A four-stage gearbox in a model tank is built between two plates. This one carries the motor. Positions are x rearward and z up from the ground; its motor face is at y 34.5, with the gears outboard.
- Gear pins in 5 mm press-in bushes at (156.8, 70.3), (170.2, 55.4) and (190.0, 58.2). Output shaft in a 10 mm press-in bush at (209, 52).
- Motor, 27.7 across, at (148.5, 56.0): pilot 10, two M2.5 screws 8.5 either side on a line at 150 degrees.
- Spacers to the other plate, with M3 screws, at (138.7, 70), (183.5, 77.5) and (181, 40.5).
- Floor bosses with tops at z 38.8, at x 140, 166 and 197, y 28.5, for 2.9 mm screws from above.
- First wheel 27.7 across, under a dust cover that closes against the plate.
- Up to 80 N at the output bush when a track is blocked.
- Room: x 130 to 230, z up to 90. 20,000 a year.

What matters most is that the gear centres stay put beside a warm motor. One stamping die punches all the holes together in 1.2 mm galvanised steel, so the spacing repeats on every plate and no painting is needed.

Holes for the bushes are 0.06 under size, 4.94 and 9.94, for a press fit. The motor's pilot hole has 0.1 of play, and the spacer screws pass through 3.4 mm holes.

Two feet are bent toward the motor side and reach 11 mm out from the plate, with an inner radius of 1.2, equal to the thickness. They stand on the floor bosses. The lowest spacer has a tab of its own in the gap between them. There is a hole over each boss, but only those at x 166 and 197 can take a screw. The one at 140 lies under the motor, which is 2.1 mm above the foot.

The upper edge follows the gears, with a lobe of 16 mm radius round the first wheel, so the dust cover has a face to close on.

The model, in FreeCAD:

```python
"""Right motor plate, lying on its gear face: x and y here are the tank's x and z. That face is at z = 0, the tank's y 35.7, and z runs toward the motor."""

import FreeCAD as App
import Part
from FreeCAD import Vector
from math import atan2, cos, degrees, radians, sin, sqrt

PRESS = 0.06
CLEAR = 3.2
SPROCKET_AT = (209.0, 52.0)
PLATE_T = 1.2
BEND_R = 1.2
FOOT_Z, FOOT_W, FOOT_HOLE = 38.8, 11.0, 6.0
INNER_FEET, OUTER_FEET = [(134.5, 172), (190, 204)], [(134.5, 146)]
FOOT_XS = (140, 166, 197)
STANDOFFS, STANDOFF_D = [(138.7, 70.0), (183.5, 77.5), (181.0, 40.5)], 4.2
STAGES = [(0.6, 10, 45, 0.4), (0.8, 14, 36, 0.3), (0.8, 14, 36, 0.3), (1.0, 15, 25, 0.3)]  # module, pinion, wheel, shift
TRAIN_ANGLES, MOTOR_ANGLES, MOTOR_TURNS = (132, 188, 162), {-1: 0, 1: 240}, {-1: 0, 1: 150}
BUSH_D = 5.0
MAIN_BUSH_D = 11.0
CAP_BUSH_D = 10.0
MOTOR_PILOT = 10.0
MOTOR_HOLES = 17.0
LOBE_R, VALLEY_Z, BOX_X0, BOX_X1 = 16.0, 77.5, 134.5, 224.0
FOLD_Z = FOOT_Z + PLATE_T + BEND_R


def toward(point, length, angle):
    return point[0] + length * cos(radians(angle)), point[1] + length * sin(radians(angle))


def centres(stage):
    return stage[0] * (stage[1] + stage[2]) / 2


GEARS_AT = [SPROCKET_AT]
for stage, angle in zip(STAGES[:0:-1], TRAIN_ANGLES[::-1]):
    GEARS_AT = [toward(GEARS_AT[0], centres(stage), angle)] + GEARS_AT
MOTOR_AT = {side: toward(GEARS_AT[0], centres(STAGES[0]), angle) for side, angle in MOTOR_ANGLES.items()}


def gearbox_crown(bottom=FOLD_Z + 1.5):
    """The lobed outline that plates and cover share, in the tank's x and z."""
    gear, corner, peak = GEARS_AT[0], STANDOFFS[0], STANDOFFS[1]
    corner_r, peak_r, shoulder = 4.2, 5.05, 74.2
    tip = (185.8, 82)
    tip_angle = degrees(atan2(tip[1] - peak[1], tip[0] - peak[0]))

    peak_start = Vector(*toward(peak, peak_r, tip_angle), 0)
    peak_end = Vector(peak[0] - peak_r, VALLEY_Z, 0)
    lobe_start = Vector(gear[0] + sqrt(LOBE_R**2 - (VALLEY_Z - gear[1])**2), VALLEY_Z, 0)
    lobe_end = Vector(gear[0] - sqrt(LOBE_R**2 - (shoulder - gear[1])**2), shoulder, 0)
    corner_start = Vector(corner[0], shoulder, 0)
    corner_end = Vector(BOX_X0, corner[1], 0)

    edges = Part.makePolygon([
        corner_end,
        Vector(BOX_X0, bottom, 0),
        Vector(BOX_X1 - 5, bottom, 0),
        Vector(BOX_X1, bottom + 5, 0),
        Vector(BOX_X1, 62.5, 0),
        Vector(*tip, 0),
        peak_start,
    ]).Edges
    edges += [
        Part.Arc(peak_start, Vector(*toward(peak, peak_r, 120), 0), peak_end).toShape(),
        Part.LineSegment(peak_end, lobe_start).toShape(),
        Part.Arc(lobe_start, Vector(gear[0], gear[1] + LOBE_R, 0), lobe_end).toShape(),
        Part.LineSegment(lobe_end, corner_start).toShape(),
        Part.Arc(corner_start, Vector(*toward(corner, corner_r, 135), 0), corner_end).toShape(),
    ]
    return Part.Face(Part.Wire(edges))


def plate_holes(side, inner):
    """The holes in a plate's upright, as (x, z), diameter. Standoffs are clinched into the plate on the right of each gearbox."""
    clinched = (side > 0) != inner
    holes = [(at, STANDOFF_D if clinched else 3.4) for at in STANDOFFS] + [(at, BUSH_D - PRESS) for at in GEARS_AT[:3]]
    holes.append((SPROCKET_AT, (CAP_BUSH_D if inner else MAIN_BUSH_D) - PRESS))
    if inner:
        holes += [(MOTOR_AT[side], MOTOR_PILOT + 0.1), *((at, 2.7) for at in motor_screws(side))]
    return holes


def motor_screws(side):
    return [toward(MOTOR_AT[side], way * MOTOR_HOLES / 2, MOTOR_TURNS[side]) for way in (-1, 1)]


def plate_foot(x0, x1, side, face):
    """A foot with its bend and the strip that joins it to the upright."""
    outer = BEND_R + PLATE_T
    centre = (FOLD_Z, face + side * BEND_R)
    back = face - side * PLATE_T

    def at(y, z):
        return Vector(x0, y, z)

    def bend_middle(radius):
        return at(centre[0] - radius * cos(radians(45)), centre[1] - side * radius * sin(radians(45)))

    edges = [
        Part.LineSegment(at(FOLD_Z + 2, face), at(FOLD_Z, face)).toShape(),
        Part.Arc(at(FOLD_Z, face), bend_middle(BEND_R), at(FOOT_Z + PLATE_T, centre[1])).toShape(),
    ]
    edges += Part.makePolygon([
        at(FOOT_Z + PLATE_T, centre[1]),
        at(FOOT_Z + PLATE_T, face + side * FOOT_W),
        at(FOOT_Z, face + side * FOOT_W),
        at(FOOT_Z, centre[1]),
    ]).Edges
    edges.append(Part.Arc(at(FOOT_Z, centre[1]), bend_middle(outer), at(FOLD_Z, back)).toShape())
    edges += Part.makePolygon([at(FOLD_Z, back), at(FOLD_Z + 2, back), at(FOLD_Z + 2, face)]).Edges
    return Part.Face(Part.Wire(edges)).extrude(Vector(x1 - x0, 0, 0))


side = 1
inner = True

face = PLATE_T * (side > 0)
plate = gearbox_crown().extrude(Vector(0, 0, PLATE_T))

tab = Part.makeBox(11, 11, PLATE_T, Vector(STANDOFFS[2][0] - 5.5, STANDOFFS[2][1] + 1 - 5.5, 0))
tab = tab.makeFillet(3, [e for e in tab.Edges if e.BoundBox.ZLength > PLATE_T / 2])

feet = [plate_foot(x0, x1, side, face) for x0, x1 in (INNER_FEET if inner else OUTER_FEET)]
plate = plate.multiFuse([tab] + feet).removeSplitter()

holes = [Part.makeCylinder(d / 2, PLATE_T, Vector(*at, 0)) for at, d in plate_holes(side, inner)]
for x in FOOT_XS if inner else ():
    holes.append(Part.makeCylinder(CLEAR / 2, PLATE_T, Vector(x, FOOT_Z, face + side * FOOT_HOLE), Vector(0, 1, 0)))

result = plate.cut(holes)
Part.show(result)
```
